A seal is wanted between the neutral terminal's porcelain and the cover of a sealed transformer. It keeps oil in, and air and rain out, for the life of the unit.

The cover is flat and painted, with a 56 mm hole. The porcelain has a spigot, 53 mm across, that passes down through the hole, and above it a flat foot 74 mm across whose outer edge is rounded by 2 mm. The spigot's diameter may be 3% out. When the terminal's nuts are tight, 2.4 mm is left between foot and cover.

Mineral oil wets the inner edge. Its mean temperature goes from -10 to 80 °C. Pressure inside changes from 20 kPa of suction in the cold to 35 kPa above the air's in a fault. The fitter lays the seal in place before the porcelain is clamped, and it shouldn't wander while he does so. One per transformer, 300 a year.

Mineral oil rules out natural rubber, so the seal is nitrile (NBR), which resists oil and stays elastic over this range. Both faces are flat, so a plain ring, cut from sheet on a steel-rule die, does the job.

It is 3 mm thick when free. Pressed to 2.4 mm it is squeezed by 0.6 / 3 = 20%, which keeps it tight under suction as well as pressure and lets it follow a fired surface.

The outside is 70 mm, where the foot's flat ends: 74 less 2 mm of rounding on each side. Any wider and its rim would lie under the curve, unpressed. From the 56 mm hole outward, that leaves a sealing band 7 mm wide.

The bore is 51.5 mm, 1.5 mm less than the spigot. The ring therefore stretches over it and clings, so it stays central while the porcelain is set down. A spigot fired 3% small still measures 51.4 mm and keeps it close to centre.

The part in build123d (millimetres):

```python
"""Neutral gasket."""

from build123d import *

SEAL_FREE = 3
SEAL_STRETCH = 1.5  # a bushing's gasket clings to its spigot
NEUTRAL = dict(stem=30, pitch=2, hole=56, spigot=53, foot=74, body=51, shed=82, shed_z=63, cap_z=79, cap_top=110, washer=46, af=38.1, nut=18, top=218)
NEUTRAL.update(link_af=47.625, spring=(63, 31, 2.5))
NEUTRAL.update(recess=58, key=45)
outside = NEUTRAL["foot"] - 4
bore = NEUTRAL["spigot"] - SEAL_STRETCH
height = SEAL_FREE

with BuildPart() as piece:
    with BuildSketch():
        Circle(outside / 2)
        Circle(bore / 2, mode=Mode.SUBTRACT)
    extrude(amount=height)

result = piece.part
```
